- Job: hold a controller in its panel while a mains plug is pushed in from behind. One a side; 400 a year.
- Datum: case axis and the back of the panel's subplate; x outward, y up, mm.
- Subplate: 92.6 square cut-out. The clamp bears on its back, beside the cut-out.
- Case side: flat at x 46, with a lengthwise track. The track's mouth is y ±13.4, widening to ±15 at x 43.85; its floor is at x 42.7. A boss fills y ±2.8 out to x 46.
- Thumb screw: M3 at x 43, y 0, threaded into the case's rear end, 149 behind the subplate. It pushes the clamp forward. The clamp must stay on without it.
- Rear plate: ends 150.5 behind the subplate. Its notch, x 42.5 outward and y ±17, lets the clamp in. Allow 1.5 of take-up.
- Room outward: to x 54.
- Load: 42 N.

The clamp is a long strut that must stay on the case when its screw is out.

A 1 mm steel channel does this. Its two wings splay at 42° and end 29.3 mm apart, behind the track's 26.8 mm mouth. A tab at the rear takes the screw. Its front face lies 152 mm behind the subplate, which leaves the 1.5 mm of take-up.

The screw's axis lies 5.7 mm from the middle of the web, so the web bends. The wings and a rib 0.8 mm high stiffen it, but stop short of the tab's bend. The flat strip left there takes 42 x 5.7 / 2.57 mm³ = 93 MPa. DC01, which may yield at 140 MPa, would give way at 63 N; S355 lasts to about 160 N. A hard-turned thumb screw can exceed that, so tightening is to be tested.

A turret punch cuts the blank and forms the rib; folding and zinc plating follow.

The part in build123d (millimetres):

```python
"""Clamp. Here x runs back from the subplate's back, y up, and z outward from the web's outer face, which lies at the brief's x 49.2."""

from build123d import *

M3_CLEAR = 3.4
SUB_T = 2
RAIL_L = 151
REAR_T = 1.5
REAR_Z = SUB_T - RAIL_L
PORT_X = 43
CLAMP_T, CLAMP_R, CLAMP_X, CLAMP_WEB, CLAMP_TAB = 1, 1.5, 49.2, 15.4, 8.2
CLAMP_WINGS, WING, WING_ANGLE, TAKE_UP = 140, 7.1, 42, 1.5
CLAMP_L = CLAMP_T + TAKE_UP + REAR_T - REAR_Z
RIB_L, RIB_W, RIB_H, RIB_AT = 100, 2, 0.8, 95
CUT = Mode.SUBTRACT


def rod(d, low, high, at=((0, 0),), mode=Mode.ADD):
    with Locations(*[(x, y, (low + high) / 2) for x, y in at]):
        Cylinder(d / 2, high - low, mode=mode)


def block(w, h, low, high, at=((0, 0),), mode=Mode.ADD):
    with Locations(*[(x, y, (low + high) / 2) for x, y in at]):
        Box(w, h, high - low, mode=mode)


def flange(start, end, leg, t, angle=90, laps=(0, 0), radius=None):
    """Bend, of radius t if none is given, and its leg, folded down on the right of an edge; laps lengthen the leg's ends."""
    radius = radius or t
    along = Vector(end) - Vector(start)
    root = Plane(Vector(end), x_dir=along.cross(Vector(0, 0, 1)), z_dir=-along)
    with BuildPart() as bent:
        with BuildSketch(Plane.YZ):
            Rectangle(t, along.length, align=(Align.MAX, Align.MIN))
        revolve(axis=Axis((0, -t - radius, 0), (0, 0, -1)), revolution_arc=angle)
        with Locations(Pos(0, -t - radius) * Rot(0, 0, -angle) * Pos(0, radius, -laps[1])):
            Box(leg, t, along.length + sum(laps), align=Align.MIN)
    return root.location * bent.part


half, web = CLAMP_WEB / 2, CLAMP_L - CLAMP_T - CLAMP_R
with BuildPart() as clamp:
    block(web, CLAMP_WEB, -CLAMP_T, 0, [(web / 2, 0)])
    add(flange((0, -half), (CLAMP_WINGS, -half), WING, CLAMP_T, WING_ANGLE, radius=CLAMP_R))
    add(flange((CLAMP_WINGS, half), (0, half), WING, CLAMP_T, WING_ANGLE, radius=CLAMP_R))
    add(flange((web, -half), (web, half), CLAMP_TAB, CLAMP_T, radius=CLAMP_R))
    for level, mode in ((0, Mode.ADD), (-CLAMP_T, CUT)):
        with BuildSketch(Plane.XY.offset(level)), Locations((RIB_AT, 0)):
            SlotOverall(RIB_L + 2 * RIB_H, RIB_W + 2 * RIB_H)
        extrude(amount=RIB_H, taper=45, mode=mode)
    with Locations(Plane.YZ):
        rod(M3_CLEAR, web, CLAMP_L, [(0, PORT_X - CLAMP_X)], CUT)

result = clamp.part
```
